Light seal wanted, 300 a year, for a darkroom where exposures last up to 10 minutes. The room outside it is lit.

The camera sits on a flat metal mount, 112 mm square with corners of radius 8, above the darkroom's sheet-metal roof. The seal fills the gap between them. Four loose spacers, 8 mm in diameter, hold that gap at 2 mm. They stand at ±47, ±47 from the lens axis and carry the camera's weight, so the seal carries none. An M4 screw through each spacer pulls the mount down onto it.

The lens passes down through a 58 mm hole in the roof, on the same axis. It is 54 mm across and is lowered through with the seal already in place. Nothing may hang into that hole.

Camera and supply warm the space above; the surroundings are at 5 to 40 °C. The seal stays squeezed for the life of the unit.

Light could creep in through the 2 mm gap all round the lens, so the gap is filled with something soft that stays pressed to both faces. I use black closed-cell EPDM sponge, which is opaque and keeps its spring when held squeezed in a warm place.

It is 3 mm thick and is pressed to 2, a squeeze of (3 - 2) / 3 = 33%. That takes up small waves in the roof, while the spacers still set the height.

The outline follows the mount, 112 square with 8 mm corners. With the pad's 62 mm hole round the lens, light has at least 56 - 31 = 25 mm of sponge to cross. Four 8.5 mm holes fit round the spacers with 0.25 mm of play, so the pad keeps these in place while the camera is lowered.

The pad's hole is wider than the roof's. At the same 58 mm, the 0.25 mm of play, and the bulge of the squeezed edge on top of it, would bring sponge over the roof's hole. At 62 mm the edge is set back (62 - 58) / 2 = 2 mm all round, which leaves 2 - 0.25 = 1.75 mm for the bulge.

A steel-rule die cuts it in one stroke and costs little. The narrowest web, from a spacer hole to the edge, is 4.75 mm, which such a die cuts cleanly.

The part in CadQuery (millimetres):

```python
"""Camera pad."""

import cadquery as cq

MOUNT = 112
MOUNT_R = 8
PAD_T = 3
SPACER_D = 8
PORT_D = 58  # the roof's hole
SETBACK = 2  # keeps the squeezed edge out of the roof's hole
MOUNT_SCREWS = [(i * 47, j * 47) for i in (-1, 1) for j in (-1, 1)]

result = (
    cq.Workplane("XY")
    .rect(MOUNT, MOUNT)
    .extrude(PAD_T)
    .edges("|Z")
    .fillet(MOUNT_R)
    .faces(">Z")
    .workplane(origin=(0, 0, PAD_T))
    .hole(PORT_D + 2 * SETBACK)
    .pushPoints(MOUNT_SCREWS)
    .hole(SPACER_D + 0.5)
)
```
